- Job: the upright between a wardrobe's shelf bay (left) and hanging bay (right).
- Datum: floor board's upper face, carcass front edge, middle of the upright.
- Below: 8 mm dowels stand 16 mm out of the floor, 92 and 252 back.
- Above: the top board's underside is at 1,556; its screw holes are 124 and 406 back, for 4 x 50 screws.
- A front rail, 18 thick, crosses from height 1,500 up; its lower rear edge has a 4 mm radius.
- Back sheets meet on the rear edge, 530 back.
- Left face: 5 mm shelf pins at 417.5, 801.5 and 1,185.5. Right face: pins at 1,340.5. All are 165 and 491 back.
- Right face: clothes-rail holder, 275 back, screws at 1,229 and 1,275.
- Right face: hinge plates 37 back, at 155, 775 and 1,395, screws 16 above and below. Doors overlap each face by 7 and stand 4 apart.
- Load: 510 N from shelves and clothes, 370 N from a door, whose top hinge pulls with 118 N.
- Heated bedroom; 3,000 a year.

Two 7 mm overlaps and a 4 mm gap make the upright 18 mm thick. That suits edge-glued pine with its grain upright. Over the full 18 x 530 section, 880 N gives only 0.09 N/mm², so the fittings decide the details, not strength.

The board is sawn 1,556 long, bored on the router and lacquered. A notch 18 deep, from height 1,500 to the top, lets the front rail pass. Its inner corner has a 4 mm radius, which a cutter leaves and which matches the rail's rounded edge.

Pin holes are 9.5 deep. Holder and hinge holes are 2.3 mm pilots, 15 deep, and leave 3 mm of wood, so nothing breaks through to the other bay. The lower end has 8 mm holes, 20 deep, for the dowels. The upper end has 2.6 mm pilots, 33 deep, because 50 mm screws through an 18 mm top reach 32 in. The front edges are chamfered by 1 mm.

The part in OpenSCAD (millimetres):

```openscad
/*
Partition. Heights count from the ground, 310 below the floor board's upper face.
*/

$fn = 96;

DEPTH = 530;
T = 18;  // edge-glued boards
BREAK = 1;  // the chamfer on their front edges
FLOOR_Z = 310;  // the opening
LINTEL_Z = 1810;
TOP_Z = 1884;
EDGE_R = 4;  // rounding of doors and top rail
SHELF_TOPS = [744, 1128, 1512];
HAT_TOP = 1667;
SHELF_DEPTH = 400;
SHELF_Y = 128;
PIN_IN = 37;
NOTCH_DEEP = 4;
PIN_Y = [SHELF_Y + PIN_IN, SHELF_Y + SHELF_DEPTH - PIN_IN];
TUBE_Y = 275;
TUBE_Z = 1562;
DOWEL_D = 8;
EDGE_HOLE = 20;
SCREW_Y = [124, 406];
DIVIDER_DOWEL_Y = [92, 252];
PILOT_3_5 = 2.3;  // by screw size
PILOT_4 = 2.6;
FITTING_PILOT = 15;  // depths
CARCASS_PILOT = 33;
PIN_D = 5;  // standard 5 mm shelf pin; the shelf's end keeps its collar in
PIN_HOLE_DEEP = 9.5;
PIN_DOWN = T - NOTCH_DEEP + PIN_D / 2;  // from a shelf's top
DOOR_Z = 1085;
MIRROR_HINGES = [-620, 0, 620];
PLATE_Y = 37;
PLATE_SCREWS = [-16, 16];
HOLDER_SCREWS = [-23, 23];

eps = 0.01;

// Holes into the left (-1) or right (1) side, at [y, z] points.
module side_holes(hand, points, d, depth) {
    for (p = points)
        translate([hand * T / 2, p[0], p[1]])
            rotate([0, -hand * 90, 0])
                translate([0, 0, -eps])
                    cylinder(d = d, h = depth + eps);
}

module shelf_holes(hand, tops) {
    side_holes(hand, [for (z = tops, y = PIN_Y) [y, z - PIN_DOWN]], PIN_D, PIN_HOLE_DEEP);
}

module board() {
    translate([0, 0, FLOOR_Z])
        linear_extrude(TOP_Z - T - FLOOR_Z)
            polygon([
                [-T / 2 + BREAK, 0],
                [T / 2 - BREAK, 0],
                [T / 2, BREAK],
                [T / 2, DEPTH],
                [-T / 2, DEPTH],
                [-T / 2, BREAK]
            ]);
}

// notch for the top rail
module notch() {
    rotate([90, 0, 90])
        linear_extrude(2 * T, center = true)
            offset(r = EDGE_R) offset(delta = -EDGE_R)
                translate([-T, LINTEL_Z])
                    square([2 * T, TOP_Z - LINTEL_Z]);
}

module dowel_holes() {
    for (y = DIVIDER_DOWEL_Y)
        translate([0, y, FLOOR_Z - eps])
            cylinder(d = DOWEL_D, h = EDGE_HOLE + eps);
}

module screw_holes() {
    for (y = SCREW_Y)
        translate([0, y, TOP_Z - T - CARCASS_PILOT])
            cylinder(d = PILOT_4, h = CARCASS_PILOT + eps);
}

module holder_holes() {
    side_holes(1, [for (z = HOLDER_SCREWS) [TUBE_Y, TUBE_Z + z]], PILOT_3_5, FITTING_PILOT);
}

module hinge_holes() {
    side_holes(
        1,
        [for (z = MIRROR_HINGES, s = PLATE_SCREWS) [PLATE_Y, DOOR_Z + z + s]],
        PILOT_3_5,
        FITTING_PILOT
    );
}

difference() {
    board();
    notch();
    dowel_holes();
    screw_holes();
    shelf_holes(-1, SHELF_TOPS);
    shelf_holes(1, [HAT_TOP]);
    holder_holes();
    hinge_holes();
}
```
